Air is let into a vacuum pump's second stage through a ball valve. This part is the ball's seat and also carries the air line above it. Heights are from the top face of the iron end plate that it screws into.

- End plate: M10×1 hole, threaded 12 mm deep.
- Ball: soft rubber, 6 mm, pressed up by a spring with 0.28 N when seated; the seat's edge lies 10 mm below the face.
- The ball must lift at less than 0.3 bar and seal when pressure rises below it.
- Air line: a union eye 10 mm thick, centred 30 mm above the face, between copper washers of 14 mm outside diameter and 1 mm thick. An M10×1 hollow bolt, 22 mm long, clamps it from above.
- Oil mist at 75 °C.
- 3,000 pumps a year, one seat in each.

Everything lies on one axis, so the seat is turned from 14 mm hexagon bar. The flats take the spanner, and the bar's end gives the 14 mm washer its face. Free-cutting brass gives a clean edge for the soft ball.

The hexagon is 24 mm high: 30 mm less half the eye and one washer. Below it an M10×1 stem, 10 mm long, puts its end at the seat's height. A neck of 8.4 mm under the hexagon lets the thread run out.

The air bore is 4 mm. The ball then lifts at 0.28 N / 12.6 mm² = 0.022 MPa, or 0.22 bar.

The top is drilled 14 mm deep and threaded for 12. The bolt passes 12 mm of eye and washers, so 10 mm of it engages and it does not bottom.

CAD program (FreeCAD, mm):

```python
"""Check seat."""

import math

import FreeCAD as App
import Part
from FreeCAD import Vector

BACK = Vector(0, 0, -1)
TUBE_AT = (-41, 88)
STACK_TOP = 58
BALL_SEAT = 4
CHECK_STEM = 10
CHECK_NECK = 8.4
CHECK_RELIEF = 2
UNION_T = 10
CHECK_HEAD = TUBE_AT[1] - STACK_TOP - UNION_T / 2 - 1


def core_size(d, pitch):
    """The tap drill, to a tenth."""
    return round(d - pitch + 0.001, 1)


corner = 7 / math.cos(math.pi / 6)
points = [
    Vector(corner * math.cos(i * math.pi / 3), corner * math.sin(i * math.pi / 3), 0)
    for i in range(6)
]
head = Part.Face(Part.makePolygon(points + points[:1])).extrude(Vector(0, 0, CHECK_HEAD))
neck = Part.makeCylinder(CHECK_NECK / 2, CHECK_RELIEF, Vector(0, 0, 0), BACK)
stem = Part.makeCylinder(5, CHECK_STEM - CHECK_RELIEF, Vector(0, 0, -CHECK_RELIEF), BACK)  # M10x1
seat = head.multiFuse([neck, stem])

top = Vector(0, 0, CHECK_HEAD)
seat = seat.cut(Part.makeCylinder(BALL_SEAT / 2, CHECK_HEAD + CHECK_STEM, top, BACK))

# union bolt M10x1
d, depth, pitch, thread = 10, 14, 1, 12
seat = seat.cut(Part.makeCylinder(core_size(d, pitch) / 2, depth, top, BACK))
seat = seat.cut(Part.makeCylinder(d / 2, thread, top, BACK))

result = seat.removeSplitter()
Part.show(result)
```
